The on/off switch of a toy sits inside its back, and its bare lever is too small for a finger. Design the button that goes over it, in red.

All depths are from the face of the switch's mounting plate, outward. The lever is 3 x 3 mm, stands 6 mm out and slides 3 mm sideways. The toy's wall begins at 1.4 mm and is 1.5 mm thick. Its slot is 9.6 mm long in the direction of travel and 6 mm high. Behind the wall, two round bosses leave 10.6 mm between them along the travel, centred on the slot. The back panel's outer surface is at 8 mm, and the button must not stand out beyond it.

A finger pushes it with about 3 N. A child must not be able to pull it out. It is fitted to the switch before that is screwed in from inside. 60,000 a year.

Being pulled out is the real risk, so the wall holds the button and not its grip on the lever. A flange 8 mm high sits behind the 6 mm slot and overlaps it by 1 mm above and below. It is 1 mm thick in a 1.4 mm space, which leaves 0.2 mm of play on each face.

Along the travel the flange is only 6.8 mm long. At either end of the 3 mm stroke it then stays 0.4 mm clear of the bosses.

The body is 5.6 mm square with rounded corners. With the stroke it needs 8.6 mm of the 9.6 mm slot, so the switch's own stops end the travel. A square socket 6 mm deep takes the lever and widens toward its mouth, which lets it draw from the mould and slip on easily.

Three ridges 0.4 mm high give the finger a hold. Their tops come to 7.8 mm, 0.2 mm below the panel, and are flush with it when the play is taken up. I mould it in red ABS, so the colour can't wear off.

The part in FreeCAD (millimetres):

```python
"""Switch cap. X is the travel and Z points outward; z = 0 is the flange's inner face, 0.2 mm out from the face of the switch's mounting plate."""

from math import cos, radians, tan
import FreeCAD as App
import Part
from FreeCAD import Vector

PIN_DRAFT = 0.6  # degrees, on the body and the lever's socket
LEVER_W, LEVER_H, SWITCH_CAP_W, SWITCH_CAP_H = 3, 6, 5.6, 7.2
SWITCH_FLANGE = (6.8, 8)
SWITCH_FLANGE_T = 1


def slope(degrees):
    return tan(radians(degrees))


def rectangle(centre, wide, thick):
    x, y = wide / 2, thick / 2
    corners = [centre + Vector(*p, 0) for p in ((-x, -y), (x, -y), (x, y), (-x, y))]
    return Part.makePolygon(corners + corners[:1])


def rounded_square(width, radius, z):
    half = width / 2
    flat = half - radius
    mid = flat + radius * cos(radians(45))
    edges = []
    for i in range(4):
        turn = App.Rotation(Vector(0, 0, 1), 90 * i)
        a, b, c, d = [
            turn.multVec(Vector(x, y, z))
            for x, y in ((half, -flat), (half, flat), (mid, mid), (flat, half))
        ]
        edges += [Part.LineSegment(a, b).toShape(), Part.Arc(b, c, d).toShape()]
    return Part.Wire(edges)


def rib(at, length, wide, thick, draft=PIN_DRAFT):
    """A rib or slot, wide x thick at its start, which thickens by its draft."""
    more = 2 * length * slope(draft)
    start = rectangle(at, wide, thick)
    end = rectangle(at - Vector(0, 0, length), wide + more, thick + more)
    return Part.makeLoft([end, start], True, True)


flange_x, flange_y = SWITCH_FLANGE
cap = Part.makeBox(flange_x, flange_y, SWITCH_FLANGE_T, Vector(-flange_x / 2, -flange_y / 2, 0))

inset = SWITCH_CAP_H * slope(PIN_DRAFT)
body = Part.makeLoft(
    [
        rounded_square(SWITCH_CAP_W, 0.8, 0),
        rounded_square(SWITCH_CAP_W - 2 * inset, 0.8 - inset, SWITCH_CAP_H),
    ],
    True,
    True,
)
cap = cap.fuse(body).removeSplitter()
cap = cap.cut(rib(Vector(0, 0, LEVER_H), LEVER_H, LEVER_W + 0.1, LEVER_W + 0.1))
cap = cap.multiFuse(
    [rib(Vector(x, 0, SWITCH_CAP_H + 0.4), 0.5, 0.7, 3.6, draft=20) for x in (-1.6, 0, 1.6)]
)

result = cap.removeSplitter()
Part.show(result)
```
